- Outer tube of a welding torch's nozzle: it guides shielding gas round the arc and stands in spatter and radiant heat at 350 A.
- Lengths from its rear face, which stops against a flat brass ring, 25 to 27.8 mm across.
- A PTFE lining, 24.58 mm across and 33 mm long, sits in the rear. Inside it is a live brass insert with a groove 1.2 mm wide at 8 mm. Shell, lining and insert must be locked together for good.
- Live parts on the axis: a head, 15 mm across up to 36 mm, and a contact tip, 8 mm across up to 62 mm, ending at 73 mm. The tip should end about 1 mm inside the mouth.
- Gas: up to 25 L/min.
- It must enter a gap of 30 mm.
- A knock of 100 N sideways at the mouth.
- 1,500 a year, and more as spares.

Heat decides the material. Copper spreads what the mouth takes up along the whole tube, so the shell is turned from heavy copper tube and polished.

It is 74 mm long, which puts the tip 1 mm inside, and 27 mm across, for the 30 mm gap. The outside tapers to 20 mm at the front for a better reach into corners. The bore narrows from 23 to 16 mm. Past the tip, 25 L/min then leave at a little over 2 m/s, slow enough for a calm shield. At least 4 mm of air remain between the shell and any live part ahead of the lining.

The wall is thickest round the taper, where the heat comes in, and 1.25 mm round the lining. Just ahead of the insert, 100 N at the mouth give only about 9 MPa.

The rear bore is 24.5 mm, a light press on the lining. With lining and insert in place, a groove is rolled in at 8 mm. It pushes the PTFE into the insert's groove and locks all three.

CAD program (build123d, mm):

```python
"""Nozzle shell. As it is once crimped on the lining."""

from build123d import *

class Round(float):
    """A corner's radius in a profile, where a plain number is a chamfer."""


NOZZLE_S = 55
MOUTH_S = 129
NOZZLE_L = MOUTH_S - NOZZLE_S
LINING_L = 33
NOZZLE_OUTSIDE = [(27, 0, 0.3), (27, 52), (26.2, 64), (20, NOZZLE_L, Round(0.8))]
NOZZLE_BORE = [(24.5, 0, 0.3), (24.5, LINING_L), (23, LINING_L), (23, 57), (16, 72), (16, NOZZLE_L, 0.3)]
NOZZLE_LINE, NOZZLE_CRIMP = (63.6, 0.4, 25.8), (8, 1.2, 26.3)
LINING_GROOVE = (*NOZZLE_CRIMP[:2], 23.75)


def half_section(outside, bore=None):
    """The sketch that a round piece is revolved from; without a bore it is solid."""
    corners = outside + (bore or [(0, outside[0][1]), (0, outside[-1][1])])[::-1]
    with BuildSketch() as half:
        Polygon(*[(d / 2, z) for d, z, *_ in corners], align=None)
        for d, z, edge in [corner for corner in corners if len(corner) == 3]:
            (fillet if isinstance(edge, Round) else chamfer)(half.vertices().sort_by_distance((d / 2, z, 0))[0], edge)
    return Plane.XZ * half.sketch


def cut_grooves(*grooves, inside=False):
    for z, width, root in grooves:
        low, high = (0, root) if inside else (root, root + 12)
        revolve(half_section([(high, z), (high, z + width)], [(low, z), (low, z + width)]), Axis.Z, mode=Mode.SUBTRACT)


def add_bead(z, width, outer, inner):
    revolve(half_section([(outer, z), (outer, z + width)], [(inner, z), (inner, z + width)]), Axis.Z)


def nozzle_blank():
    with BuildPart() as blank:
        revolve(half_section(NOZZLE_OUTSIDE, NOZZLE_BORE), Axis.Z)
        cut_grooves(NOZZLE_LINE)
    return blank.part


z, width, bead = LINING_GROOVE
with BuildPart() as shell:
    add(nozzle_blank())
    add_bead(z, width, NOZZLE_CRIMP[2], bead)
    cut_grooves(NOZZLE_CRIMP)

result = shell.part
```
